Design the lid of the electrics box at the tail of an outdoor machine. It also carries the controls.

Datum is the hinge axis, where two bushes of 7.9 mm sit on side rails 536.5 mm apart.
- The box's front wall: face 7.2 mm behind the axis, top 4.3 mm above it; near the rails the wall is only cut to 19.7 mm below the axis.
- The rear wall: outer face 167.2 mm behind, top edge 41.7 mm below. A ledge 500 mm long on its inner face stands 8 mm above that edge and guides the lid onto it. Side walls: 524 mm over their outer faces.
- Two latches, 148 mm either side of the middle, pull on hooks. Each hook has two M3 screws, 10 mm apart and 21 mm above the rear wall's edge.
- Controls: three with 22 mm barrels, one of them the emergency stop, and two snap-in units for cut-outs of 30 × 14 and 30 × 54 mm.
- It opens past upright, stops by itself and goes no further than 110°.
- Rain must run off outside the walls. 500 a year.

The lid has to shed water, take a palm on the stop button and stop itself when open. One piece of 1.9 mm DC01, cut by laser and folded, does all three.

The top falls 7° to the rear. Skirts 24 mm deep run down outside the side walls, so drips stay out, and they stiffen the lid from front to rear. A rear lip about 31 mm deep stiffens its 535 mm width, stands on the rear wall's edge and holds the hooks where the latches pull.

The skirts continue forward as ears with 8.2 mm holes for the bushes, 0.75 mm inside each rail. Each ear has a finger that meets the front wall at 106°: past upright, within the limit, and without a separate stay. Reliefs beside the folds keep the ears from tearing.

The controls sit in 22.3 mm round holes and in rectangles 0.2 mm over their nominal cut-outs, all cut with the outline, so nothing is drilled later. The lid is powder coated.

CAD program (FreeCAD, mm):

```python
"""Lid, drawn level; on the box it falls 7° to the rear. Its top lies on z = 0 and its front edge on x = 0, with x to the rear; the hinge axis runs at x = -5, z = -10. Ears reach forward to the pivots; a finger on each meets the box's wall when the lid is open."""

import FreeCAD as App
import Part
from FreeCAD import Vector
from math import acos, atan2, cos, degrees, hypot, pi, radians, sin, tan

SIDES = (-1, 1)  # left, right
ENDS = (-1, 1)  # front, rear
SHEET_T = 1.9
TUBE = 31.75
CLEAR = {3: 3.4, 4: 4.5, 6: 6.6, 8: 9, 10: 11, 12: 13}  # clearance holes
PIN_HOLE = 8.2
TAIL_X = 468
RIDGE_X, RIDGE_Z, FRONT_SLOPE, REAR_SLOPE = 20, 592, 14, 10.5
BOX_X = 308
BOX_HALF = 267.5
WALL_TOP = 484  # the rear wall's edge, on which the lid lies
LID_X, LID_Z, LID_SLOPE, LID_SKIRT, LID_PIVOT = 307, 535, 7, 24, (-5, -10)
LID_L = (TAIL_X - LID_X) / cos(radians(LID_SLOPE))
LID_OPEN, LID_EAR_R, FINGER_L, FINGER_R = 106, 9, 28, 5  # opening angle; radius of the ears; length and end radius of the fingers
STOP_AT, START_AT, SELECTOR_AT, ROCKER_AT, METER_AT = (131, 58), (132, 116), (79, 197), (74, 8), (75, 115)  # on the lid
ROCKER_CUT, METER_CUT, BUTTON_HOLE = (30, 14), (30, 54), 22.3
LATCH_Y = 148
LATCH_Z = 462
LATCH_REACH = 34
CATCH_Z, CATCH_PITCH = LATCH_Z + LATCH_REACH + 9, 10

YZ = App.Rotation(Vector(1, 1, 1), 120)  # profile x along y, profile y along z, normal +x
XZ = App.Rotation(Vector(1, 0, 0), 90)  # profile x along x, profile y along z, normal -y


def polar(r, angle, about=(0, 0)):
    return about[0] + r * cos(radians(angle)), about[1] + r * sin(radians(angle))


def roof(x, below=0):
    """Height of the roof rails' top at x, or of a line that far under it."""
    slope = radians(FRONT_SLOPE if x < RIDGE_X else REAR_SLOPE)
    return RIDGE_Z - abs(x - RIDGE_X) * tan(slope) - below / cos(slope)


def outline(*corners):
    """A face through corners (x, y), or (x, y, radius) where they are rounded."""
    points = [Vector(c[0], c[1], 0) for c in corners]
    edges, ends = [], []
    for c, p, before, after in zip(corners, points, points[-1:] + points[:-1], points[1:] + points[:1]):
        if len(c) > 2:
            u, v = (before - p).normalize(), (after - p).normalize()
            half = u.getAngle(v) / 2
            start, end = p + u * (c[2] / tan(half)), p + v * (c[2] / tan(half))
            middle = p + (u + v).normalize() * (c[2] / sin(half) - c[2])
            edges.append(Part.Arc(start, middle, end).toShape())
            ends.append((start, end))
        else:
            ends.append((p, p))
    edges += [Part.makeLine(a[1], b[0]) for a, b in zip(ends, ends[1:] + ends[:1])]
    return Part.Face(Part.Wire(Part.sortEdges(edges)[0]))


def beside(points, t):
    """The line that runs t to the left of the points."""
    ways = [atan2(b[1] - a[1], b[0] - a[0]) for a, b in zip(points, points[1:])]
    turns = [(b - a + pi) % (2 * pi) - pi for a, b in zip(ways[:1] + ways, ways + ways[-1:])]
    return [polar(t / cos(turn / 2), degrees(way + turn / 2) + 90, p) for p, way, turn in zip(points, ways[:1] + ways, turns)], turns


def bent(points, t, r=None):
    """Section of a folded sheet. The points are the sharp corners of one face; the metal lies to their left."""
    r, (other, turns) = r or t, beside(points, t)
    face = [(*p, r + t * (turn > 0)) if turn else p for p, turn in zip(points, turns)]
    back = [(*p, r + t * (turn < 0)) if turn else p for p, turn in zip(other, turns)]
    return outline(*face, *back[::-1])


def link(*eyes):
    """The taut outline round circles (x, y, radius), given anticlockwise."""
    ways = [degrees(atan2(b[1] - a[1], b[0] - a[0]) - acos((a[2] - b[2]) / hypot(b[0] - a[0], b[1] - a[1]))) for a, b in zip(eyes, eyes[1:] + eyes[:1])]
    edges = []
    for a, b, before, way in zip(eyes, eyes[1:] + eyes[:1], ways[-1:] + ways, ways):
        sweep = (way - before) % 360
        arc = [Vector(*polar(a[2], before + sweep * part, a), 0) for part in (0, 0.5, 1)]
        edges.append(Part.Arc(*arc).toShape())
        edges.append(Part.makeLine(arc[2], Vector(*polar(b[2], way, b), 0)))
    return Part.Face(Part.Wire(Part.sortEdges(edges)[0]))


def placed(shape, rotation, y=0):
    return shape.transformed(App.Placement(Vector(0, y, 0), rotation).toMatrix())


LID = App.Placement(Vector(LID_X, 0, LID_Z), App.Rotation(Vector(0, 1, 0), LID_SLOPE))
LID_AXIS = LID.multVec(Vector(LID_PIVOT[0], 0, LID_PIVOT[1]))
WING_TOP = roof(BOX_X + SHEET_T, TUBE)

corner, fold, relief = 6, 2 * SHEET_T, 2
stop = (BOX_X - LID_AXIS.x, WING_TOP - LID_AXIS.z)
flank = atan2(stop[1], stop[0]) + acos(LID_EAR_R / hypot(*stop))
finger = polar(FINGER_L, LID_SLOPE - LID_OPEN + degrees(flank - acos((LID_EAR_R - FINGER_R) / FINGER_L)), LID_PIVOT)
lip = polar(LID_Z - LID_L * sin(radians(LID_SLOPE)) - WALL_TOP, LID_SLOPE - 90, (LID_L, 0))

# top with the side skirts
top = bent([(BOX_HALF, -LID_SKIRT), (BOX_HALF, 0), (-BOX_HALF, 0), (-BOX_HALF, -LID_SKIRT)], SHEET_T)
top = placed(top.extrude(Vector(0, 0, LID_L - corner)), YZ)

# rear lip
rear = bent([lip, (LID_L, 0), (LID_L - 20, 0)], SHEET_T)
rear = placed(rear.extrude(Vector(0, 0, 2 * (BOX_HALF - corner))), XZ, BOX_HALF - corner)

# ears with their fingers
thick = Vector(0, 0, SHEET_T)
ear = link((*LID_PIVOT, LID_EAR_R), (*finger, FINGER_R)).extrude(thick)
ear = ear.fuse(outline((1, -fold), (1, -LID_SKIRT), (-3, -LID_SKIRT, 3), polar(LID_EAR_R, 195, LID_PIVOT), LID_PIVOT).extrude(thick))
ear = ear.cut(Part.makeBox(LID_EAR_R, fold, SHEET_T, Vector(-relief, -fold, 0)))
ear = ear.cut(Part.makeCylinder(PIN_HOLE / 2, SHEET_T, Vector(*LID_PIVOT, 0))).removeSplitter()
ears = [placed(ear, XZ, y) for y in (BOX_HALF, SHEET_T - BOX_HALF)]

lid = top.fuse(rear).removeSplitter()
for ear in ears:
    lid = lid.fuse(ear).removeSplitter()

# openings for the controls
cuts = []
for x, y in (STOP_AT, START_AT, SELECTOR_AT):
    cuts.append(Part.makeCylinder(BUTTON_HOLE / 2, 3 * SHEET_T, Vector(x, y, -2 * SHEET_T)))
for at, cut in ((ROCKER_AT, ROCKER_CUT), (METER_AT, METER_CUT)):
    length, width = cut[0] + 0.2, cut[1] + 0.2
    cuts.append(Part.makeBox(length, width, 3 * SHEET_T, Vector(at[0] - length / 2, at[1] - width / 2, -2 * SHEET_T)))

# screw holes for the catches
depth = SHEET_T + 0.5
to_lid = LID.inverse()
for side in SIDES:
    for end in ENDS:
        start = to_lid.multVec(Vector(TAIL_X - depth, side * LATCH_Y + end * CATCH_PITCH / 2, CATCH_Z))
        cuts.append(Part.makeCylinder(CLEAR[3] / 2, 2 * depth, start, to_lid.Rotation.multVec(Vector(1, 0, 0))))

for cut in cuts:
    lid = lid.cut(cut)

result = lid.removeSplitter()
Part.show(result)
```
